Five air tubes, each 7 mm across, leave the back of a rehabilitation glove and cross the wrist side by side. This part holds them down there and draws the glove snug round the wrist. Measured round the wrist from the middle of its back, its fixed end joins the glove's panel 80 to 88 mm toward the little finger. Its free end must grip the same panel, which is faced with loop pile, from about 47 mm on the thumb side to 112 mm, under the wrist. Over the tubes there is 45 mm of room along the forearm. A helper opens and closes it at every session with a pull of about 10 N, against sweat and mild cleaner. We need 20,000 a year.

The strap has to lie over a lumpy row of tubes and still pull evenly, so it is 2 mm stretch neoprene faced with jersey. It is cut flat on a steel-rule die. It is 36 mm wide on the thumb side, narrows to about 31 mm over the tube nearest the little finger, and is 27 mm wide near the fixed end. The cloth doubles its length at 0.6 N for each mm of width, so a 10 N pull stretches it by 10 / (0.6 x 36), or a little under half, where it is widest, and by 10 / (0.6 x 27), or 0.62, near the fixed end.

The strap is cut shorter than its way round the wrist, to leave room for that stretch. A blank of the full length would have about 136 mm of free cloth between the seam and the hook patch. Along 49 mm of it a sleeve of the same cloth is sewn on, and the two layers together are about 68 mm wide. At 10 N that part stretches by 10 / (0.6 x 68), or 0.25, which is 12 mm. The other 87 mm would stretch by 0.54 on average, or 47 mm, so the free end would land 59 mm past its place. The die therefore cuts those 87 mm to (136 - 49 - 12) / 1.54, or about 49 mm, which leaves about 98 mm of free cloth in all. The sleeve and the hook patch keep their sizes. The program draws the strap pulled on, and gives the die's shorter outline beside it.

The outline isn't a straight band: it bends as it goes round the thumb side, because the wrist widens toward the hand. The fixed end is cut nearly square, 27 mm wide, for a seam. The free end narrows to a tab 15 mm wide and about 21 mm long that goes on under the wrist. Its corners are rounded by 6 mm, so they don't catch on a sleeve. The underside near that end is left flat for a separate hook patch.

CAD program (FreeCAD, mm):

```python
"""Wrist strap, drawn bent as it is worn. The origin lies on the wrist's axis; x runs toward the elbow, y toward the little finger, z out of the back of the wrist.
strap_blank gives the worn strap's outline laid flat, as long as its way round the wrist. Its y is the distance round the wrist from the middle of the back, negative on the thumb side.
die_blank gives the outline that is cut. It is shorter, as the cloth stretches when it is pulled."""

import math
import FreeCAD as App
import Part
from FreeCAD import Vector

CLOTH = 2
STRAP = ((0, 11, 36.4), ((-40, 21, 49.5, 30), (-108.5, 22.9, 49.9, 13), (-132, 24, 46, 17)), ((58, 5, 43.5, 12), (125, 19, 44, 14)))  # it holds the tubes down


class Fold:
    def __init__(self, before, at, across, width, angle, radius):
        self.before = before
        self.at = at
        self.across = across
        self.width = width
        self.angle = angle
        self.radius = radius
        self.frame = App.Placement(at, App.Rotation(Vector(1, 0, 0), across))


def facet(row):
    """The plane of one row of a form."""
    turn, flare = math.radians(row[0]), math.radians(row[1])
    normal = Vector(math.sin(flare), math.cos(flare) * math.sin(turn), math.cos(flare) * math.cos(turn))
    x_dir = Vector(1, 0, 0) - normal * normal.x
    return App.Placement(normal * row[2], App.Rotation(x_dir, normal.cross(x_dir), normal, "ZXY"))


def rolled(fold, run):
    """Where the flat pattern lies after that much of it has gone round the fold."""
    centre, hinge = fold.at - Vector(0, 0, fold.radius), Vector(0, 0, 1).cross(fold.across)
    turn = App.Placement(centre, App.Rotation(hinge, fold.angle * run / fold.width))
    return fold.before * turn * App.Placement(Vector(0, 0, 0) - centre - fold.across * run, App.Rotation())


def folds(form):
    """The place of the form's middle facet, and the folds on each side of it, in the flat pattern."""
    sides = []
    for rows in form[1:]:
        place, side = facet(form[0]), []
        for row in rows:
            ahead = place.inverse() * facet(row)
            normal = ahead.Rotation.multVec(Vector(0, 0, 1))
            angle, radius = math.acos(normal.z), row[3]
            across = Vector(normal.x, normal.y, 0).normalize()
            start = ahead.Base.dot(normal) / math.sin(angle) - radius * math.tan(angle / 2)
            side.append(Fold(place, across * start, across, angle * (radius - CLOTH / 2), math.degrees(angle), radius))
            place = rolled(side[-1], side[-1].width)
        sides.append(side)
    return facet(form[0]), sides


def on_cloth(form, x, y):
    """Where a point of the flat pattern lies on the outside of the worn cloth, with z standing out."""
    place, sides = folds(form)
    for side in sides:
        for fold in side:
            run = (Vector(x, y, 0) - fold.at).dot(fold.across)
            if run <= 0:
                break
            place = rolled(fold, min(run, fold.width))
    return place * App.Placement(Vector(x, y, 0), App.Rotation())


def blank(corners):
    """A die-cut blank from its corners (x, y, radius)."""
    arcs = []
    for k, (x, y, radius) in enumerate(corners):
        corner = Vector(x, y, 0)
        before, after = corners[k - 1], corners[(k + 1) % len(corners)]
        back = (Vector(before[0], before[1], 0) - corner).normalize()
        ahead = (Vector(after[0], after[1], 0) - corner).normalize()
        half = back.getAngle(ahead) / 2
        inward = (back + ahead).normalize()
        reach = radius / math.tan(half)
        arcs.append((corner + back * reach, corner + inward * (radius / math.sin(half) - radius), corner + ahead * reach))
    edges = []
    for k, (start, middle, end) in enumerate(arcs):
        edges.append(Part.LineSegment(arcs[k - 1][2], start).toShape())
        edges.append(Part.Arc(start, middle, end).toShape())
    return Part.Face(Part.Wire(edges))


def between(face, fold, start, end):
    """The part of a flat face that lies between two distances from the start of a fold."""
    band = Part.makePlane(end - start, 1000, Vector(start, -500, 0))
    return face.common(band.transformed(fold.frame.toMatrix()))


def worn(face, form):
    """The blank as it lies on its form: flats and rolled folds, cut square to the cloth along the blank's edges."""
    place, sides = folds(form)
    down = Vector(0, 0, -CLOTH)
    middle = spare = face.makeOffset2D(0.4)
    parts = []
    for side in sides:
        rest = spare
        middle = between(middle, side[0], -500, 0)
        for fold, after in zip(side, [*side[1:], None]):
            zone = between(rest, fold, 0, fold.width)
            if zone.Faces:
                box = zone.transformed(fold.frame.inverse().toMatrix()).BoundBox
                edge = Part.Face(Part.makePolygon([
                    Vector(0, box.YMin, -CLOTH), Vector(0, box.YMax, -CLOTH),
                    Vector(0, box.YMax, 0), Vector(0, box.YMin, 0), Vector(0, box.YMin, -CLOTH)]))
                roll = edge.revolve(Vector(0, 0, -fold.radius), Vector(0, 1, 0), fold.angle)
                parts.append(roll.transformed((fold.before * fold.frame).toMatrix()))
            rest = between(rest, fold, fold.width, 500)
            if not rest.Faces:
                break
            flat = between(rest, after, -500, 0) if after else rest
            parts += [f.extrude(down).transformed(rolled(fold, fold.width).toMatrix()) for f in flat.Faces]
    first, *others = [f.extrude(down).transformed(place.toMatrix()) for f in middle.Faces] + parts
    cloth = first.multiFuse(others, 1e-4).Solids[0]

    knife = []
    for edge in face.Edges:
        count = max(8, int(edge.Length))
        steps = [k / count for k in range(count + 1)]
        low, high = edge.ParameterRange
        points = [edge.valueAt(low + (high - low) * s) for s in steps]
        spots = [on_cloth(form, p.x, p.y) for p in points]
        rails = []
        for z in (0.4, -CLOTH - 0.4):
            curve = Part.BSplineCurve()
            curve.interpolate(Points=[spot.multVec(Vector(0, 0, z)) for spot in spots], Parameters=steps)
            rails.append(curve.toShape())
        knife.append(Part.makeRuledSurface(*rails))
    knife = Part.makeCompound(knife)
    knife.sewShape()
    pieces, _ = cloth.generalFuse([knife])
    return max(pieces.Solids, key=lambda solid: solid.Volume).removeSplitter()


STRAP_W, STRAP_X = 36, -5


def strap_blank():
    front, rear = STRAP_X - STRAP_W / 2, STRAP_X + STRAP_W / 2
    tab = [(20, -98.5, 6), (34, -113.5, 6), (45, -103, 6), (30.5, -87.5, 4)]  # goes on under the wrist
    return blank([(front + 3, 55, 60), (front, -14, 100), (-3, -87, 25), *tab, (32, -76, 20), (rear, -10, 60), (rear - 6, 52, 30), (14, 80, 2), (-12, 88, 2)])


def die_blank():
    """The strap as it is cut, with no pull in it: 10 N draws its 98 mm of free cloth out to the 136 of strap_blank. The sleeve is sewn on from y = -11 to 38."""
    front, rear = STRAP_X - STRAP_W / 2, STRAP_X + STRAP_W / 2
    tab = [(15.5, -82, 6), (29.5, -97, 6), (40.5, -86.5, 6), (26, -71, 4)]
    return blank([(front + 3, 45.5, 60), (front, -14, 100), (-7.5, -70.5, 25), *tab, (27.5, -59.5, 20), (rear, -10, 60), (rear - 6, 42.5, 30), (11, 59, 2), (-15, 67, 2)])


die = die_blank()  # the flat outline for the die's maker

result = worn(strap_blank(), STRAP)
Part.show(result)
```
